Lower half of a small vibrating toy's body. It carries the drive and a button cell. Datum in mm: table z = 0, x toward the tail, y = 0 at the centre.

- Roof: meets it at z 12.5, x −26.1 to 16.5, 11.2 wide.
- Motor: Ø6 × 10, axis z 9.5, front face x −18.5 with a Ø2.2 bush. Its weight sweeps Ø6 as far as x −23.4.
- Switch: 8.5 (y) × 3.7, centre x −5.35, underside z 6.7. Its 2 × 1.5 lever points down and slides 2.
- Cell: Ø11.6 × 5.4, axis along y at x 4.4, z 9.6, inserted from below.
- Two contacts: 5.8 wide, 0.12 thick, backs y ±3.9, lower edges z 7.5.
- Door: behind x −1.9, below z 6.9. Two hooks (y 2.9 to 4.25, undersides z 6.05) pull down with 37 N, an M1.6 screw at x 13 with 30 N, into a Ø2.6 × 3 insert.
- Room: y ±5.8, above z 4.
- 300,000 a year.

Motor, switch, contacts and insert can all drop in from above, so I make an open tub in injection-moulded ABS. It has 1.1 mm walls and no undercuts across the draw.

Two saddles reach the motor's axis and no higher, so the can lies in freely. End stops leave it 0.1 mm at each end. The front one ends at z 8.2, under the bush. The belly is at z 4.9, which puts the floor 0.5 mm under the turning weight.

The switch rests on two ledges, with its lever through a 5 by 2.5 mm slot. The cell's well is 5.7 mm wide at its mouth and widens upward for draft. Slots 0.25 mm thick take the contacts.

The floor stops at the door's front edge, and its top at z 6.0 carries the hooks. The insert's bore ends on a shoulder at z 8.5, so the screw's 30 N presses the insert onto plastic. A ridge 0.3 mm high on the rim melts to weld the roof on.

The model, in CadQuery:

```python
"""Lower housing."""

import math
import cadquery as cq

WALL, DRAFT = 1.1, 1
BELLY = 4.9
SEAM = 12.5
BILGE = 1.2
CORE_PLAN = [(-26.1, 0), (-25.1, 3.9), (-23, 5.2), (-18, 5.6), (14.3, 5.6), (16.5, 0)]  # at the seam
WELD_SINK, RIDGE_FOOT, RIDGE_TOP = 0.3, 0.5, 0.14  # the energy director on the tub's rim
BAND_PLAN = [(-27.1, 0), (-25.8, 4.5), (-23, 6.6), (-20.4, 7.4), (15.2, 7.4), (17.4, 1)]  # the rubber band that carries the legs
MOTOR_D = 6
MOTOR_L = 10
MOTOR_X, MOTOR_Z = -18.5, 9.5  # the middle of its front face
SADDLES = (MOTOR_X + 2.6, MOTOR_X + 7.2)
STOP_TOP = 8.2  # the front stop stays under its bush
SLIDE_SWITCH_W = 3.7  # body width
SLIDE_SWITCH_LEVER_X = 2  # lever size along the travel
SLIDE_SWITCH_LEVER_Y = 1.5  # lever size across
SLIDE_SWITCH_TRAVEL = 2  # travel from one position to the next
SWITCH_X, SWITCH_Z = -5.35, 6.7  # the middle of the face that the lever leaves
SEAT_PLAY = 0.1
LEDGE_Y = 2.9
LEVER_PLAY = 0.5
CELL_X = 4.4
WELL_FRONT, WELL_REAR, WELL_HALF, WELL_TOP = CELL_X - 6.3, CELL_X + 6, 2.85, 11.9
BULKHEAD_TOP = 10.4  # between switch and cell, well under the solder joints
SEAT = 6.9  # behind the switch the tub ends at this height and the door is its belly: with the door off, finger and thumb take 3 mm of the cell's faces
CONTACT_Y, CONTACT_Z = 3.9, SEAT + 0.6  # its back, and its lower edge
CONTACT_SLOT_W, CONTACT_SLOT_T, CONTACT_LIP = 5.9, 0.25, 0.7
SHUT_OFF = 3  # draft of the tub's edge ahead of the door, where the mould's halves meet in the toes' windows
TOE_Y = 4.25
TOE_ROOM = 2.45
SCREW_X = 13
SCREW_HOLE = 2
SCREW_FUNNEL = 3.2
INSERT_D, INSERT_L, INSERT_TOP = 2.6, 3, 11.5  # set in from above onto a shoulder; the loosened screw's thread finds room under it
INSERT_TAPER, LEAD_IN = 0.08, 0.3  # its bore narrows by so much toward the shoulder
BAND_Y = max(y for x, y in BAND_PLAN)
FLOOR, RIM = BELLY + WALL, SEAM - WELD_SINK


def both(half):
    """A whole outline from its +y half."""
    return [*half, *((x, -y) for x, y in reversed(half) if y)]


def inset(points, by):
    """The polygon with all its sides moved inward."""
    turn = math.copysign(1, sum(a[0] * b[1] - a[1] * b[0] for a, b in zip(points, [*points[1:], points[0]])))
    moved = []
    for k, corner in enumerate(points):
        a, b, c = cq.Vector(points[k - 1]), cq.Vector(corner), cq.Vector(points[(k + 1) % len(points)])
        n, m = (cq.Vector(-side.y, side.x).normalized() * turn for side in (b - a, c - b))
        moved.append((b + (n + m) * (by / max(1 + n.dot(m), 0.6))).toTuple()[:2])
    return moved


def lean(high, draft):
    return high * math.tan(math.radians(draft))


def facets(plan, levels):
    """A body with flat sides through a plan, drawn in at each (height, inset)."""
    wires = [cq.Wire.makePolygon([(x, y, z) for x, y in inset(both(plan), by)], close=True) for z, by in levels]
    return cq.Workplane(obj=cq.Solid.makeLoft(wires, True))


def block(x0, x1, y0, y1, z0, z1, draft=0.5):
    """A rib, boss or pocket that has its size at z0 and narrows toward z1."""
    by = lean(abs(z1 - z0), draft)
    return (
        cq.Workplane("XY", origin=((x0 + x1) / 2, (y0 + y1) / 2, z0))
        .rect(x1 - x0, y1 - y0)
        .workplane(offset=z1 - z0)
        .rect(x1 - x0 - 2 * by, y1 - y0 - 2 * by)
        .loft(ruled=True)
    )


def barrel(x0, x1, d):
    """A round seat on the motor's axis."""
    plane = cq.Plane(origin=(x0, 0, MOTOR_Z), xDir=(0, 0, 1), normal=(1, 0, 0))
    return cq.Workplane(plane).circle(d / 2).extrude(x1 - x0)


def cone(r0, r1, z0, z1):
    """A conical cutter on the screw's axis."""
    return cq.Workplane(obj=cq.Solid.makeCone(r0, r1, z1 - z0, cq.Vector(SCREW_X, 0, z0), cq.Vector(0, 0, 1)))


def tub(wall=0, top=RIM):
    """The lower housing's outer body, or the room in it."""
    mitre, corner = wall * math.tan(math.radians(22.5)), lean(SEAM - BELLY - BILGE, DRAFT)
    return facets(CORE_PLAN, [(BELLY + wall, corner + BILGE + mitre), (BELLY + BILGE + mitre, corner + wall), (top, wall + lean(SEAM - top, DRAFT))])


def cell_well():
    """The room that the cell is pushed up into. It widens upward, like the windows and slots that open into it."""
    return block(WELL_FRONT, WELL_REAR, -WELL_HALF, WELL_HALF, SEAT, RIM, -0.5)


def door_room():
    """The part of the belly that the door takes."""
    return block(WELL_FRONT, CORE_PLAN[-1][0] + 2, -BAND_Y, BAND_Y, SEAT, BELLY - 0.1, -SHUT_OFF)


def funnel():
    """The countersink that leads the screw's tip into its hole."""
    return cone(SCREW_FUNNEL / 2, SCREW_HOLE / 2, SEAT, SEAT + (SCREW_FUNNEL - SCREW_HOLE) / 2)


def make_lower_housing():
    wide, tail = BAND_Y, CORE_PLAN[-1][0]
    switch_front, switch_rear = SWITCH_X - SLIDE_SWITCH_W / 2 - SEAT_PLAY, SWITCH_X + SLIDE_SWITCH_W / 2 + SEAT_PLAY
    slot_half, toe_rear, toe_inner = CONTACT_SLOT_W / 2, WELL_FRONT + TOE_ROOM, WELL_HALF - SEAT_PLAY

    ribs = block(MOTOR_X - SEAT_PLAY - WALL, MOTOR_X - SEAT_PLAY, -wide, wide, BELLY, STOP_TOP)  # the motor's front stop
    for x in SADDLES:
        ribs = ribs.union(block(x - WALL / 2, x + WALL / 2, -wide, wide, BELLY, MOTOR_Z))
    ribs = (
        ribs
        .union(block(MOTOR_X + MOTOR_L + SEAT_PLAY, switch_front, -wide, wide, BELLY, MOTOR_Z))  # its rear stop, and the switch's pocket
        .cut(barrel(MOTOR_X, MOTOR_X + MOTOR_L, MOTOR_D))
        .union(block(switch_front - 0.5, switch_rear + 0.5, LEDGE_Y, wide, BELLY, SWITCH_Z).mirror("XZ", union=True))  # ledges under the switch
        .union(block(switch_rear - 0.05, WELL_FRONT + 0.5, -WELL_HALF, WELL_HALF, BELLY, BULKHEAD_TOP))  # the well's bulkheads
        .union(block(WELL_REAR - 0.5, WELL_REAR + WALL + 0.1, -wide, wide, BELLY, WELL_TOP))
        .union(block(WELL_FRONT + 1, tail, -wide, wide, BELLY, SEAT + WALL))  # the floor over the door
        .union(block(WELL_REAR, tail, -INSERT_D, INSERT_D, BELLY, WELL_TOP))  # the insert's boss
        .union(block(toe_rear - 0.2, CELL_X + slot_half + WALL + 0.1, WELL_HALF - 0.5, wide, BELLY, WELL_TOP).mirror("XZ", union=True))  # the contacts' seats
        .intersect(tub(WALL / 2))
    )

    director = facets(CORE_PLAN, [(RIM, (WALL - RIDGE_FOOT) / 2), (SEAM, (WALL - RIDGE_TOP) / 2)]).cut(
        facets(CORE_PLAN, [(RIM, (WALL + RIDGE_FOOT) / 2), (SEAM, (WALL + RIDGE_TOP) / 2)])
    )

    window = slot_half - CONTACT_LIP
    lever_slot = (
        cq.Workplane("XY", origin=(SWITCH_X, 0, BELLY))
        .placeSketch(
            cq.Sketch()
            .rect(SLIDE_SWITCH_LEVER_Y + 2 * LEVER_PLAY, SLIDE_SWITCH_LEVER_X + SLIDE_SWITCH_TRAVEL + 2 * LEVER_PLAY)
            .vertices()
            .fillet(0.4)
        )
        .extrude(WALL + 0.1, taper=-DRAFT)
    )
    screw_hole = cq.Workplane("XY", origin=(SCREW_X, 0, BELLY)).circle(SCREW_HOLE / 2).extrude(SEAM - BELLY)

    return (
        tub()
        .cut(tub(WALL, SEAM + 1))
        .union(ribs)
        .cut(door_room())
        .cut(cell_well())
        .cut(block(CELL_X - window, CELL_X + window, WELL_HALF - 0.5, CONTACT_Y, SEAT, RIM, -0.5).mirror("XZ", union=True))  # room for the leaves
        .cut(block(CELL_X - slot_half, CELL_X + slot_half, CONTACT_Y - CONTACT_SLOT_T, CONTACT_Y, CONTACT_Z, RIM, -0.5).mirror("XZ", union=True))
        .cut(block(switch_rear - 0.2, toe_rear, toe_inner, TOE_Y + SEAT_PLAY, FLOOR, RIM, -DRAFT).mirror("XZ", union=True))  # room for the door's toes
        .cut(lever_slot)
        .cut(cone((INSERT_D - INSERT_TAPER) / 2, INSERT_D / 2, INSERT_TOP - INSERT_L, WELL_TOP))
        .cut(cone(INSERT_D / 2 - 0.1, INSERT_D / 2 + 2 * LEAD_IN + 0.1, WELL_TOP - LEAD_IN - 0.1, WELL_TOP + LEAD_IN + 0.1))
        .cut(screw_hole)
        .cut(funnel())
        .union(director)
    )


result = make_lower_housing()
```
